We need the pier between a bored pile and the outer foot of a solar rack. Datum: centre of the pile head, at ground level, with x pointing away from the rack's ridge.

- Pile: four 12 mm bars at x, y = ±95 mm, standing 500 mm up.
- Cage: two 12 mm hairpins at x = ±136, legs at y = ±120, centre line of the top at 544. Three 8 mm square stirrups, 292 on centre lines, at 80, 290 and 500.
- Foot: bears at height 600, centred on x = -32.5. Two M12 x 160 wedge anchors at y = ±60 end 30 above the bearing face.

Wind lifts the foot with 9 kN and pushes it with about 1 kN. The pile can be 30 mm out of place, and the foot must not follow it. Steel needs 50 mm of cover against rain and frost. 12,000 a year.

The pile's bars have to be gripped over at least 300 mm of their 500, so the pier is concrete poured in place round bars and cage. A precast block would need pockets and grout to do the same.

The stirrups measure 300 mm outside. With 50 mm of cover on each side, that gives a 400 x 400 mm block. It is 600 mm high, up to the foot, which leaves 50 mm over the hairpins as well. It weighs about 230 kg, or 2.3 kN, so most of the 9 kN goes down into the pile bars.

The anchor holes are drilled after curing, where the foot really lies. They are 12.2 mm across and 140 mm deep before the drill's point: 130 for the anchor and 10 for dust. In the nominal place each is 140 mm from the nearest side face. A foot moved by 30 mm still has 110.

The part in build123d (millimetres):

```python
"""Outer block."""

from build123d import *

BLOCK_W, BLOCK_H = 400, 600
ANCHOR_D = 12
ANCHOR_L = 160
ANCHOR_SPAN, ANCHOR_PROUD = 120, 30  # between the two anchors; how far they end above the block
DOWEL_D = 16
DOWEL_L = 100
DRILL_POINT = 0.3  # its length, in diameters
MASONRY_OVERSIZE, DUST_ROOM = 0.2, 10  # what a masonry drill cuts over its size; depth to spare under an anchor
STIRRUP_D, STIRRUP_W, STIRRUP_BEND, STIRRUP_GAP = 8, 292, 20, 1  # on the centre line
STIRRUP_LEVELS = (80, 290, 500)
CAGE_BAR_D, CAGE_BAR_W, CAGE_BAR_BEND, COVER = 12, 240, 30, 50
CAGE_BAR_H = BLOCK_H - COVER - CAGE_BAR_D / 2
STARTER_D, STARTER_SPAN, STARTER_LAP = 12, 190, 500  # the pile's four main bars, where they stand out of its head
STEEL_ROOM = 0.4  # on the diameter, for the ribs of bars that are drawn plain
PLATE_T = 10
FOOT_PITCH = 65
OUTER_PLATE_X = -FOOT_PITCH / 2  # middle of the foot, toward the ridge from the pile's centre
UP = (Align.CENTER, Align.CENTER, Align.MIN)


def make_starter_bar(d=STARTER_D):
    """Ties a block to its pile."""
    with BuildPart() as bar:
        Cylinder(d / 2, STARTER_LAP, align=UP)  # drawn from the ground up; below, it runs on unbroken to the foot of the pile
    return bar.part


def make_cage_bar(d=CAGE_BAR_D):
    """Hairpin that leads the anchors' pull down to the starter bars; it stands on the pile's head, at z = 0."""
    y = CAGE_BAR_W / 2
    with BuildPart() as bar:
        with BuildLine():
            FilletPolyline((0, -y, 0), (0, -y, CAGE_BAR_H), (0, y, CAGE_BAR_H), (0, y, 0), radius=CAGE_BAR_BEND)
        with BuildSketch(Plane((0, -y, 0))):
            Circle(d / 2)
        sweep()
    return bar.part


def make_stirrup(d=STIRRUP_D):
    a, end = STIRRUP_W / 2, STIRRUP_GAP / 2
    with BuildPart() as stirrup:
        with BuildLine():
            FilletPolyline((a, end), (a, a), (-a, a), (-a, -a), (a, -a), (a, -end), radius=STIRRUP_BEND)
        with BuildSketch(Plane((a, end, 0), z_dir=(0, 1, 0))):
            Circle(d / 2)
        sweep()
    return stirrup.part


ANCHOR_DEPTH, DOWEL_DEPTH = ANCHOR_L - ANCHOR_PROUD + DUST_ROOM, DOWEL_L - PLATE_T
ANCHORS_IN_BLOCK = [Pos(0, way * ANCHOR_SPAN / 2, BLOCK_H) for way in (-1, 1)]
BARS_IN_BLOCK = [Pos(way * (STIRRUP_W - STIRRUP_D - CAGE_BAR_D) / 2, 0, 0) for way in (-1, 1)]
STARTERS_IN_BLOCK = [Pos(u * STARTER_SPAN / 2, v * STARTER_SPAN / 2, 0) for u in (-1, 1) for v in (-1, 1)]
STIRRUPS_IN_BLOCK = [Pos(0, 0, level) for level in STIRRUP_LEVELS]
STEEL_IN_BLOCK = {"starter": (make_starter_bar, STARTER_D, STARTERS_IN_BLOCK), "bar": (make_cage_bar, CAGE_BAR_D, BARS_IN_BLOCK),
                  "stirrup": (make_stirrup, STIRRUP_D, STIRRUPS_IN_BLOCK)}


def holes_in_block(plate_x, dowelled):
    """Mouth, diameter, and depth without the drill's point."""
    anchors = [(Pos(plate_x, 0) * at, ANCHOR_D + MASONRY_OVERSIZE, ANCHOR_DEPTH) for at in ANCHORS_IN_BLOCK]
    return anchors + [(Pos(plate_x, 0, BLOCK_H), DOWEL_D + MASONRY_OVERSIZE, DOWEL_DEPTH)] * dowelled


TO_FRONT = Rot(90, 0, 0)
plate_x = OUTER_PLATE_X
dowelled = False

steel = [(make(d + STEEL_ROOM), places) for make, d, places in STEEL_IN_BLOCK.values()]
with BuildPart() as pier:
    Box(BLOCK_W, BLOCK_W, BLOCK_H, align=UP)
    for insert, places in steel:
        with Locations(*places):
            add(insert, mode=Mode.SUBTRACT)
    for mouth, d, depth in holes_in_block(plate_x, dowelled):
        with BuildSketch(Plane(mouth * TO_FRONT)):
            Polygon((0, 0), (0, -depth - DRILL_POINT * d), (d / 2, -depth), (d / 2, 0), align=None)
        revolve(axis=Axis(mouth), mode=Mode.SUBTRACT)

result = pier.part
```
